The last pinion before the output of a small servo; 5,000 are needed a year. Heights are from the thrust face that it stands on.

- Runs on a fixed, hardened pin 1.5 mm across, greased, between that face and a ceiling at 5.6 mm.
- Drives a wheel with 31 teeth, module 0.4, 20°, shift -0.4, 8.6 mm away, teeth from 0.2 to 3.4 mm.
- Carries a hardened wheel 1.7 mm thick, made separately and broached to suit this part. It must lie between 3.6 and 5.3 mm to pass over the driven wheel.
- Passes 0.25 N m at stall, in both directions, at up to 650 rpm.
- Any looseness here shows at the output almost undivided, so keep the play on the pin as small as can be made.

With 8.6 mm centres and module 0.4 the pair has 43 teeth, which leaves 12 here, shifted out by 0.4 against undercut. A tooth carries 0.25 / 0.0024 = 104 N, friction included. On 3.2 mm of face that is about 270 MPa with a form factor of 0.3, so the teeth are case-hardened 16MnCr5.

The same teeth run the whole way between two collars. The collars are 3.6 mm across, below the tooth roots, so the hob passes freely. Over the top 1.7 mm the teeth are turned down to 5.12 mm and left soft; the hard wheel is pressed on there against the shoulder, after a 0.3 mm lead-in.

The bore is reamed to 1.51 mm before hardening and accepted up to 0.016 mm larger. Each one is gauged, and one that has closed is lapped by hand. The ground collars make the length 5.5 mm, which leaves 0.1 mm of end play.

The model, in CadQuery:

```python
"""Third pinion."""

import math
import cadquery as cq


class Gear:
    def __init__(self, module, teeth, shift, backlash, topping=0):
        self.module = module
        self.teeth = teeth
        self.shift = shift
        self.backlash = backlash  # comes off each tooth
        self.topping = topping  # comes off its tip


LEAD_IN = 0.3
LAST_PINION = Gear(0.4, 12, 0.4, 0.008, topping=0.04)
PRESSURE_ANGLE = 20
pitch_r = lambda gear: gear.module * gear.teeth / 2
stub_r = lambda gear: pitch_r(gear) + gear.module * gear.shift  # a pinion's teeth are turned down to this under its wheel
tip_r = lambda gear: stub_r(gear) + gear.module - gear.topping
root_r = lambda gear: stub_r(gear) - 1.25 * gear.module
COLLAR_H = 0.2
LAST_COLLAR_D = 3.6
THIRD_WHEEL_B, THIRD_PINION_B = 1.7, 3.4
BORE_LEAD_IN = 0.15  # of the pinions' bores
PIN_D = 1.5
GEAR_BORE = PIN_D + 0.01


def polar(radius, angle):
    return radius * math.cos(angle), radius * math.sin(angle)


def half_tooth(gear, radius):
    """Half the angle that a tooth takes up at this radius."""
    involute = lambda a: math.tan(a) - a
    pressure = math.radians(PRESSURE_ANGLE)
    thickness = gear.module * (math.pi / 2 + 2 * gear.shift * math.tan(pressure)) - gear.backlash
    return thickness / (2 * pitch_r(gear)) + involute(pressure) - involute(math.acos(min(pitch_r(gear) * math.cos(pressure) / radius, 1)))


def toothed(gear, z):
    """Outline at height z of involute teeth, one of them on +X."""
    root, tip, base_r = root_r(gear), tip_r(gear), pitch_r(gear) * math.cos(math.radians(PRESSURE_ANGLE))
    foot = max(base_r, root)
    flank = [(r, half_tooth(gear, r)) for r in (foot + (tip - foot) * part for part in (0, 0.1, 0.3, 0.65, 1))]
    step, base = 2 * math.pi / gear.teeth, flank[0][1]
    outline = cq.Workplane("XY", origin=(0, 0, z)).moveTo(*polar(root, -base))
    for k in range(gear.teeth):
        middle = k * step
        up = [polar(r, middle - a) for r, a in flank]
        down = [polar(r, middle + a) for r, a in reversed(flank)]
        if foot > root:
            outline = outline.lineTo(*up[0])
        outline = (
            outline.threePointArc(up[1], up[2])
            .threePointArc(up[3], up[4])
            .threePointArc(polar(tip, middle), down[0])
            .threePointArc(down[1], down[2])
            .threePointArc(down[3], down[4])
        )
        if foot > root:
            outline = outline.lineTo(*polar(root, middle + base))
        outline = outline.threePointArc(polar(root, middle + step / 2), polar(root, middle + step - base))
    return outline.close()


gear = LAST_PINION
full_b = THIRD_PINION_B
stub_b = THIRD_WHEEL_B
collar_d = LAST_COLLAR_D

length = full_b + stub_b + 2 * COLLAR_H
stub_z = COLLAR_H + full_b

turned = (
    cq.Workplane("XY", origin=(0, 0, stub_z))
    .circle(stub_r(gear))
    .extrude(stub_b)
    .faces(">Z")
    .chamfer(LEAD_IN)
)
stub = toothed(gear, stub_z).extrude(stub_b).intersect(turned)

result = (
    toothed(gear, COLLAR_H)
    .extrude(full_b)
    .union(stub)
    .union(cq.Workplane("XY").circle(collar_d / 2).extrude(length))
    .cut(cq.Workplane("XY").circle(GEAR_BORE / 2).extrude(length))
    .faces("<Z or >Z")
    .edges(cq.selectors.RadiusNthSelector(0))
    .chamfer(BORE_LEAD_IN)
)
```
